A small box slides forward onto a dovetail on a prosthetic forearm. Working loads push it further on, but a snagged coat sleeve could pull it off backwards with 40 N. Design the part that prevents this.

Datum: the foot of the box's rear face, x forward, z up from the surface the box stands on.

- The rear wall is 5 mm thick, with a slot 7.2 mm wide from z = 1.5 to 5.7.
- Ahead of the wall the dovetail starts. Its crown is 6.8 mm wide at z = 2.4, and the box's ceiling above it is at z = 5.7 as far as x = 28.4.
- The dovetail has a notch from x = 24.8 to 28.2 with its floor at z = 1.5.
- From the front, a way 3.4 mm wide lets a small screwdriver reach the notch.

Fitting is from the rear, by hand. Sleeves should slide over whatever stands out behind the box. Quantity: 100 a year.

The notch invites a tongue with a square tooth, and the slot a plug that holds it down. The clip is one solid PLA print lying on its side, so the tongue bends and pulls along the layers.

The tongue is 6.8 by 2 mm, and its tooth stands 0.8 mm deep in the notch. A pull of 40 N acts about 1.5 mm below the tongue's middle. Bending gives 13 MPa and tension 3, so 16 MPa against the 45 I allow.

Tongue and tooth together are 2.9 mm high, and the room over the dovetail is 3.3 mm. The tooth therefore rides in unbent. Only at the end does the plug's sloped top run under the slot's ceiling and press the tongue down until the tooth drops in. A screwdriver from the front wedges it up again.

Behind the box a convex ramp, 9 mm long, falls from 4.5 to 0.9 mm, so that cloth slides over it.

The model, in CadQuery:

```python
"""Retaining clip. From the foot of the box's rear face: the ramp behind it, and ahead of it plug, tongue and tooth."""

import math

import cadquery as cq

PUSH = 0.2  # play a side where prints are pushed together
LEAD_IN = 0.4
CATCH, CATCH_LAND = 0.8, 0.4  # depth of the tooth's square catch, and half the length of the flat behind its lead-in
DOVETAIL = (4.4, 6.8)
DOVETAIL_H = 2.4
BOX_WALL = 5
CLIP_L, CLIP_W, CLIP_TOE = 9, DOVETAIL[1], 0.9
CLIP_TONGUE, CLIP_T, CLIP_TOOTH = 25, 2, 3  # from the box's rear face to the catch; the tongue's thickness; the tooth's length
CLIP_PLAY = 0.1
CLIP_SOLE, CLIP_H = DOVETAIL_H - CATCH, DOVETAIL_H + CLIP_PLAY + CLIP_T
CLIP_ROOF, PLUG_LEAD = CLIP_H + CATCH + 2 * PUSH, 2  # the tooth rides up onto the dovetail under this ceiling; the plug's lead-in then presses the tongue down


under, plug, top, end = CLIP_H - CLIP_T, BOX_WALL - PUSH, CLIP_ROOF - CLIP_PLAY, CLIP_TONGUE + CLIP_TOOTH

# the ramp's arc leaves the box level and falls to the toe
drop = CLIP_H - CLIP_TOE
ramp_r = (CLIP_L**2 + drop**2) / (2 * drop)
half = math.asin(CLIP_L / ramp_r) / 2
ramp_mid = (-ramp_r * math.sin(half), CLIP_H - ramp_r * (1 - math.cos(half)))

clip = (
    cq.Workplane("XZ")
    .moveTo(0, CLIP_H)
    .threePointArc(ramp_mid, (-CLIP_L, CLIP_TOE))
    .lineTo(-CLIP_L, 0)
    .lineTo(0, 0)
    .lineTo(0, CLIP_SOLE)
    .lineTo(plug - CATCH, CLIP_SOLE)
    .lineTo(plug, under)
    .lineTo(CLIP_TONGUE, under)
    .lineTo(CLIP_TONGUE, CLIP_SOLE)
    .lineTo(CLIP_TONGUE + 2 * CATCH_LAND, CLIP_SOLE)
    .lineTo(end, under + LEAD_IN)
    .lineTo(end, CLIP_H - LEAD_IN)
    .lineTo(end - LEAD_IN, CLIP_H)
    .lineTo(plug + PLUG_LEAD, CLIP_H)
    .lineTo(plug, top)
    .lineTo(0, top)
    .close()
    .extrude(CLIP_W / 2, both=True)
)

result = clip
```
